A robotic lawn mower has a swinging carrying handle on its rear wall. Two equal posts hold the handle's turned-in ends, and this is one of them.

- The wall is plastic, 3 mm thick, with a 6.6 mm hole for each post. Its outer face is the datum.
- The handle is an 8 mm round rod. Its axis runs parallel to the wall, 9.5 mm out from it, and crosses the post's axis.
- The rod must turn freely through about 160°.
- The mower weighs 19 kg and hangs on both posts. With a factor of two for a jerk, each takes 186 N, in any direction from along the wall to straight out.
- Water must not enter through the hole. The post lives outdoors.
- 5,000 are needed a year.

The post has to carry 186 N at 9.5 mm from a thin plastic wall. I turn it in one piece from stainless 303, which machines well and needs no coating outdoors.

The body is 14 mm in diameter, so its shoulder spreads the load on the plastic. An 8.5 mm cross hole takes the 8 mm rod with 0.5 mm of play and leaves 2.75 mm of metal on either side. The body ends 17 mm from the wall, 3.25 mm beyond the hole.

An M6 stud, 12 mm long, passes the wall. It has room for 3 mm of wall, a 1 mm sealing washer and a lock nut. A relief 4.6 mm in diameter and 2 mm long lets the thread run out and the shoulder seat flat.

That relief is the weakest section. If its far end took all the bending, 186 × 11.5 / 9.6 mm³ gives 223 MPa, just below the steel's yield of roughly 240 MPa.

CAD program (FreeCAD, mm):

```python
"""Handle post."""

import FreeCAD as App
import Part
from FreeCAD import Vector


def section(profile):
    """Half section (radius, height) of a round piece."""
    points = [Vector(radius, 0, height) for radius, height in profile]
    return Part.Face(Part.makePolygon(points + points[:1]))


def groove(outside, floor, start, width):
    """Corners of a groove in a half section."""
    return [(outside, start), (floor, start), (floor, start + width), (outside, start + width)]


HANDLE_OFF = 9.5
POST_R, POST_STUD, POST_TOP, HANDLE_EYE = 7, 12, HANDLE_OFF + 7.5, 8.5
HANDLE_POST = [(0, -POST_STUD), (2.4, -POST_STUD), (3, 0.6 - POST_STUD), *groove(3, 2.3, -2, 2)[:3], (POST_R, 0), (POST_R, POST_TOP - 1), (POST_R - 1, POST_TOP), (0, POST_TOP)]

post = section(HANDLE_POST).revolve(Vector(0, 0, 0), Vector(0, 0, 1), 360)
eye = Part.makeCylinder(HANDLE_EYE / 2, 4 * POST_R, Vector(-2 * POST_R, 0, HANDLE_OFF), Vector(1, 0, 0))

result = post.cut(eye)
Part.show(result)
```
